The ABS body shell of a disinfecting robot, about 3 kg, is held at one level only, on a round aluminium plate that also catches spilt liquid, and this part joins the two. From the plate's top face, the shell's inside has a radius of 190 mm and narrows by 0.22 mm for each millimetre of height; the plate has six M4 threads on a radius of 166 mm, at 30° and every 60° on, and an O-ring on a mean radius of 171 mm that stands 0.5 mm proud and must be pressed flat all round. At both sides a seam strip, 30 mm wide, lines the shell to a radius of 186 mm, and on one side a 4 mm cable passes at 182.5 mm, after its plug of 15 × 5.8 mm has been put through. A tank of 158 mm radius is lowered inside to 8 mm above the plate. A push of 80 N may act on the shell 300 mm up, and the yearly number is 200.

The part is a flat ring that glues to ABS, so it is routed from 8 mm ABS sheet, with no tool to pay for. Its top is level with the tank's underside.

The outer edge is bevelled from about 190 mm at the bottom to 188 mm at the top. It follows the shell with 0.1 mm left for glue, and bonds over its full height. The bore has a radius of 159 mm, 1 mm outside the tank.

Six 4.5 mm holes match the plate. The push makes 80 N × 0.3 m = 24 N m, which loads the worst screw with 2 × 24 / (6 × 0.166) = 48 N. The O-ring lies just outside the screws, where they press it best.

At both sides a notch 38 mm wide runs in to 180 mm. It clears seam strip and cable, with 6 mm beside the strip for the 5.8 mm plug, yet leaves solid ring over the O-ring. The notches are filled with sealant before the shell is set on the plate.

The part in CadQuery (millimetres):

```python
"""Waist ring."""

import math
import cadquery as cq

WALL = 3  # all formed ABS shells
BODY_Z, DECK_Z = 210, 785
BODY = [(223, BODY_Z), (233, 237, 130), (239, 326, 280), (189, 498, 500), (167, 668, 330), (210, DECK_Z)]
ALU_T = 6
TANK_PLATE_Z = 480
WAIST_Z = TANK_PLATE_Z + ALU_T
GLUE_GAP = 0.1
STRIP_W = 30
RING_T = 8
WAIST_RING_R = 159
WAIST_SCREW_R = 166
NOTCH_X, NOTCH_W, NOTCH_R = 180, STRIP_W + 8, 4  # in the waist ring, for the seam strips and the cable's plug
CLEAR = {3: 3.4, 4: 4.5, 5: 5.5, 6: 6.6}


def radius_at(z):
    """The inner radius of the body at height z, within the arc at its waist."""
    below, here, above = [cq.Vector(c[0], c[1]) for c in BODY[2:5]]
    size = BODY[3][2]
    come, go = (here - below).normalized(), (above - here).normalized()
    across = come + go
    centre = here + cq.Vector(across.y, -across.x) * (size / (1 + come.dot(go)))
    return centre.x - math.sqrt((size + WALL) ** 2 - (z - centre.y) ** 2)


def ring_radii(z):
    """The lower and upper radius of a ring that is glued into the body from height z."""
    return [radius_at(height) - GLUE_GAP for height in (z, z + RING_T)]


foot, top = ring_radii(WAIST_Z)
ring = (
    cq.Workplane("XZ")
    .polyline([(WAIST_RING_R, 0), (foot, 0), (top, RING_T), (WAIST_RING_R, RING_T)])
    .close()
    .revolve(360, (0, 0, 0), (0, 1, 0))
)

# notches for the seam strips
notch = cq.Workplane("XY").box(20, NOTCH_W, RING_T, centered=(True, True, False)).edges("|Z").fillet(NOTCH_R)
for x in (NOTCH_X + 10, -NOTCH_X - 10):
    ring = ring.cut(notch.translate((x, 0, 0)))

ring = (
    ring.faces(">Z")
    .workplane(origin=(0, 0, 0))
    .polarArray(WAIST_SCREW_R, 30, 360, 6)
    .hole(CLEAR[4])
)

result = ring
```
